A gripper for tape cartridges has two fingers that swing between a lower and an upper plate. Design the upper one. It also carries the motor.

Datum: midway between the finger pivots, on the plate's underside; forward is toward the cartridge.
- Six posts with M3 threads end at the underside: the pivots at 48 mm either side, two posts 11 mm forward and two 17 mm back, all four 29 mm off the middle.
- Motor on top: can of 35 mm, centring boss of 10 mm, axis on the pivot line, 5.4 mm left of the middle as one looks forward. Its two M3 screws lie 21 mm from the axis, on a 45 degree diagonal with the front one to the right, and enter from above.
- The cartridge's label face stands 25.2 mm forward and should be backed there. Pushing force is up to 60 N, shared with the lower plate.
- A sheet hood closes the rear. Its inner face is 34.5 mm back, with two M3 screws at 12 mm either side, 9 mm below the datum.
- Low mass: the plate rides on every axis.

One folded piece of 1.5 mm galvanised sheet can close the finger pivots at the top, carry the motor and hold the hood.

The plan follows its points. Ears reach out to 59.5 mm, which leaves 11.5 mm beyond each pivot. Ahead of and behind them the plate narrows to save mass. The front edge lies 25 mm forward, 0.2 mm from the label, and so backs the cartridge's upper edge. Pushed edge-on, the sheet is stiff, and its 30 N share is nothing to it.

A 10.2 mm hole centres the motor's boss. Nothing can be held from below once the gripper is closed, so the motor screws go into clinched M3 nuts. The hood's screws do the same in a tab 36 mm wide, folded down 15.5 mm at the rear; this saves a separate bracket.

The posts' screws pass through 3.4 mm holes. The edges are tumbled.

The part in CadQuery (millimetres):

```python
"""Upper gripper plate. The brief's datum lies at x = -31, y = 0, z = 106; forward is -x, and z points up."""

import math
import cadquery as cq

SHEET = 1.5
THIN = 1.2
M3_CLEAR = 3.4
CLINCH_HOLE = {3: 4.2, 4: 5.4}  # self-clinching nuts
JAW_LOW = 87.5
JAW_GAP = 17
PUSHER = -56
JAW_HIGH = JAW_LOW + SHEET + JAW_GAP
JAW_TOP = JAW_HIGH + SHEET
PIVOT_X = -31
PIVOT_Y = 48
EAR_R = 11.5
STOP_POST = (-42, -29)
MODULE = 0.6
PINION_TEETH = 18
PINION_R = MODULE * PINION_TEETH / 2
HOOD_REAR = 4.7


def polar(r, angle, about=(0, 0)):
    return about[0] + r * math.cos(math.radians(angle)), about[1] + r * math.sin(math.radians(angle))


SIDES = (-1, 1)
POST_POINTS = [(x, s * y) for x, y in ((PIVOT_X, PIVOT_Y), (STOP_POST[0], -STOP_POST[1]), (-14, 29)) for s in SIDES]
GRIP_AXIS = (PIVOT_X, -PINION_R)
GRIP_MOTOR_SCREWS = [polar(21, a, GRIP_AXIS) for a in (135, 315)]
HOOD_SCREWS = [(s * 12, 97) for s in SIDES]


def jaw_plate(rear):
    """The flat plate; a third number rounds that corner."""
    tip = PIVOT_Y + EAR_R
    half = [(PUSHER, 33, 3), (PIVOT_X - EAR_R - 3, 33, 2), (PIVOT_X - EAR_R + 1, tip, 9), (PIVOT_X + EAR_R - 2, tip, 9), (-9.5, 33, 3), (-9.5, 27, 1), (rear, 27, 0)]
    points = [(x, y) for x, y, r in half] + [(x, -y) for x, y, r in half[::-1]]
    plate = cq.Workplane("XY", origin=(0, 0, JAW_HIGH)).polyline(points).close().extrude(SHEET)
    for radius in (9, 3, 2, 1):
        corners = [(x, y) for x, y, r in half if r == radius]
        plate = (
            plate.edges("|Z")
            .filter(lambda e: any(math.dist((e.Center().x, abs(e.Center().y)), c) < 1e-4 for c in corners))
            .fillet(radius)
        )
    return plate


back = HOOD_REAR - THIN

# rear flange, bent down from the plate
flange = (
    cq.Workplane("XZ")
    .moveTo(back, 92)
    .lineTo(back, JAW_TOP - 2 * SHEET)
    .tangentArcPoint((-2 * SHEET, 2 * SHEET))
    .lineTo(-5, JAW_TOP)
    .lineTo(-5, JAW_HIGH)
    .lineTo(back - 2 * SHEET, JAW_HIGH)
    .tangentArcPoint((SHEET, -SHEET))
    .lineTo(back - SHEET, 92)
    .close()
    .extrude(18, both=True)
)

top = cq.Workplane("XY", origin=(0, 0, JAW_TOP))
rear_face = cq.Workplane("YZ", origin=(HOOD_REAR, 0, 0))

result = (
    jaw_plate(back - 2 * SHEET)
    .union(flange)
    .copyWorkplane(top)
    .pushPoints([GRIP_AXIS])
    .hole(10.2, 6)
    .copyWorkplane(top)
    .pushPoints(POST_POINTS)
    .hole(M3_CLEAR, 6)
    .copyWorkplane(top)
    .pushPoints(GRIP_MOTOR_SCREWS)
    .hole(CLINCH_HOLE[3], 4)
    .copyWorkplane(rear_face)
    .pushPoints(HOOD_SCREWS)
    .hole(CLINCH_HOLE[3], 4)
)
```
